Forklift drivers lower pallets onto a racking lane without seeing its rails. This guide, on the right of the entry, brings each pallet to the middle. Datum: the lane's centreline, the pallet face, and the front face of the steel guard that it is welded to.

- Pallets are 1200 wide. They should end within 25 mm of centre, from up to 45 mm off when lowered, and from a little more when pushed in from the front.
- The guard's flat face reaches from 32 below the pallet face to 12 above it; under that the guard slopes out to the front, 13 down over 40. A shelf, 3 thick, stands out 43 in front of the face inside x 617, widening to 632 at its front edge; its top falls from 32 above the pallet face to 24.
- Behind the guard, an upright begins at x 675.
- A drifting pallet pushes sideways with about 150 N, anywhere along the guide.
- Dry store, frequent scrapes.
- Needed: 400 a year.

Two motions have to be caught, down and in, so the plate leans outward and its front end flares. The inner face starts at x 621, 33 mm above the pallet face, which leaves 21 mm beside a centred pallet. It leans 21° over 88 mm and so opens by another 31 mm: a pallet 52 mm off still lands inside. It runs 165 mm back, outside the rail. In front, a 46 mm lip flares by 20° for pallets that are pushed in.

The lip runs on down, past the shelf, as a rib of 67 to 75 mm that is welded to the guard's face. One laser-cut and bent piece of 4.76 mm S235 thus makes guide, lead-in and support, with no separate bracket.

The weld is the weakest section, about 44 mm high. A push at the guide's far end bends it: 150 N × 169 mm / 166 mm³ = 153 MPa. At the top edge, 125 mm above the weld's middle, the push also twists it: 150 N × 125 mm / 332 mm³ = 56 MPa of shear. Together that makes √(153² + 3 × 56²) = 181 MPa, against a yield of 235. A much harder knock bends the wing, and it is then straightened or replaced.

The model, in build123d:

```python
"""Right wing. Leaning guide that centres a pallet. Its flared lip runs on down as a rib, which is welded to the guard's face at y = 0.

x counts from the lane's centreline, and the pallet face lies at z = 180."""

import math
from build123d import *

T2 = 1.9
T3 = 3.04
T5 = 4.76
T6 = 6.35
BEND_R = {T2: 2, T3: 3.2, T5: 5, T6: 8}  # inside radius for each gauge
WING_ROOT, WING_LEAN, WING, WING_FLARE, WING_RIB = (621, 4, 213), 21, (165, 88), (46, 20), (67, 75)  # pallet guide: its lip's length and angle, its rib's two lengths
BACK = (0, 1, 0)
FRONT = (0, -1, 0)


def outline(corners, plane=Plane.XY):
    """A face through corners (u, v), or (u, v, radius) where they are rounded."""
    with BuildSketch(plane, mode=Mode.PRIVATE) as face:
        with BuildLine():
            Polyline([c[:2] for c in corners], close=True)
        make_face()
        for u, v, radius in (c for c in corners if len(c) == 3):
            fillet(face.vertices().sort_by_distance((u, v, 0))[0], radius)
    return face.sketch


def folded(line, t, plane):
    """The section of a bent sheet: one face runs along the line, and the metal lies to its left."""
    points = [Vector(p) for p in line]
    ways = [(b - a).normalized() for a, b in zip(points, points[1:])]
    normals = [Vector(-w.Y, w.X) for w in ways]
    near, far = [], []
    for k, p in enumerate(points):
        before, after = normals[max(k - 1, 0)], normals[min(k, len(ways) - 1)]
        q, turn = p + (before + after) * (t / (1 + before.dot(after))), before.cross(after).Z
        radii = [(), ()] if abs(turn) < 1e-9 else [(BEND_R[t] + t * (turn > 0),), (BEND_R[t] + t * (turn < 0),)]
        near.append((p.X, p.Y, *radii[0]))
        far.append((q.X, q.Y, *radii[1]))
    return outline(near + far[::-1], plane)


WING_PLANE = Plane(WING_ROOT).rotated((0, WING_LEAN, 0))

(length, high), (lip, flare) = WING, WING_FLARE
across, along = math.sin(math.radians(flare)), math.cos(math.radians(flare))
rib = Plane(WING_ROOT, x_dir=WING_PLANE.x_dir * across + Vector(FRONT) * along, z_dir=WING_PLANE.x_dir * along + Vector(BACK) * across)
heel = (WING_ROOT[1] + T5 * across) / along
with BuildPart() as wing:
    extrude(folded([(0, length), (0, 0), (lip * across, -lip * along)], T5, WING_PLANE), high, dir=WING_PLANE.z_dir)
    extrude(outline([(heel, 0), (lip, 0), (lip, WING_RIB[1]), (heel, WING_RIB[0])], rib), T5, dir=rib.z_dir)

result = wing.part
```
